- Joins the two landing legs of a spray drone and carries the rails on which its flying half stands.
- Datum: its own middle, x along it, z up.
- Legs: round painted tubes, 32 mm outside, enter from both ends and reach in to x = ±95. They start to bend at x = ±138, to a radius of 70 mm. They must not turn.
- Rails, 25 mm wide, cross on top at x = ±129.5, each with a vertical M6 screw through rail, member and leg.
- One of the two also carries a socket's bracket below, with M4 screws at x 36 and 45.
- Height: 45 mm between the rails and the tank.
- Load: 750 N upward at each foot in a 3 g landing, 246 mm from the middle.
- Hosed daily, spray chemicals.
- 10,000 a year.

Extruding the member in 6063-T6 gives the legs' socket for nothing but a saw cut. It is 284 mm long, so 47 mm of each leg sits inside.

A drawn tube in a round bore would need close tolerances on both. I make the bore an octagon, 32.8 mm across its flats. The leg touches narrow lines with 0.4 mm of play a side, and the vertical screw keeps it from turning.

It needs that much play, for an octagon varies in size just as a round bore does. An extruded bore this wide varies by about 0.3 mm either way, so with only 0.1 mm a side it could come out at 31.9 mm and refuse the leg. Paint takes up more, and so does the leg's bend, which starts 4 mm inside the mouth and is 0.1 mm off line there. From 32.8 mm the smallest bore is 32.5 mm, which leaves 0.5 mm for paint, bend and the tube's own tolerance.

Outside, the section is 38 x 40 mm with broad chamfers. That leaves 3.6 mm above and below, and 2.6 mm at the sides. At the screw hole, 750 N x 117 mm = 87 N m gives about 26 MPa even if the leg inside took none of it.

The 3.6 mm floor also holds the two M4 threads for the bracket. Both members get them, so there is one part to stock. Two shallow grooves run along each side.

CAD program (build123d, mm):

```python
"""Cross member."""

import math
from collections import namedtuple
from build123d import *

SIDES = (1, -1)
RAIL_X = 129.5
MEMBER_HALF = 142
MEMBER_SIZE = 40
LEG_D = 32
CUT = Mode.SUBTRACT
Z = Vector(0, 0, 1)
PITCH = {2.5: 0.45, 3: 0.5, 4: 0.7, 5: 0.8, 6: 1.0, 8: 1.25, 16: 1.5}
Drilled = namedtuple("Drilled", "at along d depth kind", defaults=["plain"])  # kind: plain, ream, tap (through) or blind (tapped)


def plane(axis, level=0):
    """The sketch plane across an axis. Its coordinates are (x, y) across Z, (y, z) across X and (x, z) across Y."""
    return {"Z": Plane.XY.offset(level), "X": Plane.YZ.offset(level), "Y": Plane.XZ.offset(-level)}[axis]


def octagon(u, v, corner, r=0):
    return both_sides([(u - corner, -v, r), (u, corner - v, r), (u, v - corner, r), (u - corner, v, r)])


def both_sides(half):
    """Half an outline, and its mirror image in the first coordinate."""
    return [*half, *((-p[0], *p[1:]) for p in reversed(half) if p[0])]


def above_and_below(half):
    """Half an outline, and its mirror image in the second coordinate."""
    return [*half, *((p[0], -p[1], *p[2:]) for p in reversed(half) if p[1])]


def sketch(outline, grow=0.0):
    """A face from a diameter, or from corners (u, v) and (u, v, radius). grow moves its sides outward."""
    if not isinstance(outline, list):
        return Face(Wire.make_circle(outline / 2 + grow))
    if sum(a[0] * b[1] - a[1] * b[0] for a, b in zip(outline, outline[1:] + outline[:1])) < 0:
        outline = outline[::-1]
    points, turns = [Vector(*p[:2]) for p in outline], []
    for k, p in enumerate(points):
        a, b = (p - points[k - 1]).normalized(), (points[(k + 1) % len(points)] - p).normalized()
        angle = math.atan2(a.cross(b).Z, a.dot(b))
        p = p + (a + b).cross(Z) * (grow / (1 + a.dot(b)))
        r = outline[k][2] if len(outline[k]) > 2 else 0
        if r:
            r = max(r + (grow if angle > 0 else -grow), 0.2)
            reach = r * abs(math.tan(angle / 2))
            turns.append([p - a * reach, p + (b - a).normalized() * (r / math.cos(angle / 2) - r), p + b * reach])
        else:
            turns.append([p])
    edges = []
    for turn, following in zip(turns, turns[1:] + turns[:1]):
        if len(turn) == 3:
            edges.append(Edge.make_three_point_arc(*turn))
        if (following[0] - turn[-1]).length > 1e-5:
            edges.append(Edge.make_line(turn[-1], following[0]))
    return Face(Wire(edges))


def pattern(solid, axis, at, mode):
    """Adds or cuts a solid at each place of the sketch plane, or each Location. Outside a builder it only gives the solids."""
    copies = [solid.moved(p if isinstance(p, Location) else Pos(plane(axis).from_local_coords(p))) for p in at]
    if BuildPart._get_context(log=False) is not None and mode != Mode.PRIVATE:
        add(copies, mode=mode)
    return copies


def blend(sections, axis="Z", at=((0, 0),), mode=Mode.ADD):
    """A ruled loft through sections (level, outline) or (level, outline, grow)."""
    wires = [plane(axis, s[0]) * sketch(*s[1:]).outer_wire() for s in sections]
    return pattern(Solid.make_loft(wires, ruled=True), axis, at, mode)


def lean(depth, draft):
    return abs(depth) * math.tan(math.radians(draft))


def pad(outline, start, end, draft=0.0, axis="Z", at=((0, 0),), mode=Mode.ADD, grow=0.0, parting=None):
    """An extrusion from one level to another. With draft it narrows from start, or both ways from the parting."""
    if not draft:
        return pattern(Solid.extrude(plane(axis, start) * sketch(outline, grow), plane(axis, end).origin - plane(axis, start).origin), axis, at, mode)
    levels = (start, end) if parting is None else (start, parting, end)
    return blend([(level, outline, grow - lean(level - levels[-2], draft)) for level in levels], axis, at, mode)


def pocket(*sizes, **options):
    return pad(*sizes, mode=CUT, **options)


def spun(profile, axis="Z", at=((0, 0),), mode=Mode.ADD):
    """A revolve of corners (radius, level)."""
    solid = Solid.revolve(Plane.XZ * sketch(profile), 360, Axis.Z)
    return pattern({"Z": solid, "X": solid.rotate(Axis.Y, 90), "Y": solid.rotate(Axis.X, -90)}[axis], axis, at, mode)


def aim(at, way):
    """The place whose z axis points this way."""
    return Location(Plane(Vector(at), z_dir=Vector(way)))


def drill(holes):
    """Cuts drilled holes. A blind thread has its tap drill three pitches deeper, and the drill's point."""
    tools = []
    for h in holes:
        profile = [(0, 0), (h.d / 2, 0), (h.d / 2, h.depth), (0, h.depth)]
        if h.kind == "blind":
            core, floor = (h.d - PITCH[h.d]) / 2, h.depth + 3 * PITCH[h.d]
            profile[3:] = [(core, h.depth), (core, floor), (0, floor + 0.6 * core)]
        tools += spun(profile, at=[aim(h.at, h.along)], mode=Mode.PRIVATE)
    add(tools, mode=CUT)


MEMBER_BORE = octagon(LEG_D / 2 + 0.4, LEG_D / 2 + 0.4, 9.6)  # room for the extrusion's +-0.3, the leg's paint and its bend
MEMBER_SECTION = both_sides(above_and_below([(9, MEMBER_SIZE / 2), (19, 10), (19, 7), (18.2, 6), (19, 5)]))  # with two grooves in each side
LINK_SCREWS = (36, 45)
MEMBER_HOLES = [*(Drilled((s * RAIL_X, 0, MEMBER_SIZE / 2), -Z, 6.2, MEMBER_SIZE + 1) for s in SIDES), *(Drilled((x, 0, -MEMBER_SIZE / 2), Z, 4, 5, "tap") for x in LINK_SCREWS)]

with BuildPart() as part:
    pad(MEMBER_SECTION, -MEMBER_HALF, MEMBER_HALF, axis="X")
    pocket(MEMBER_BORE, -MEMBER_HALF, MEMBER_HALF, axis="X")
    drill(MEMBER_HOLES)

result = part.part
```
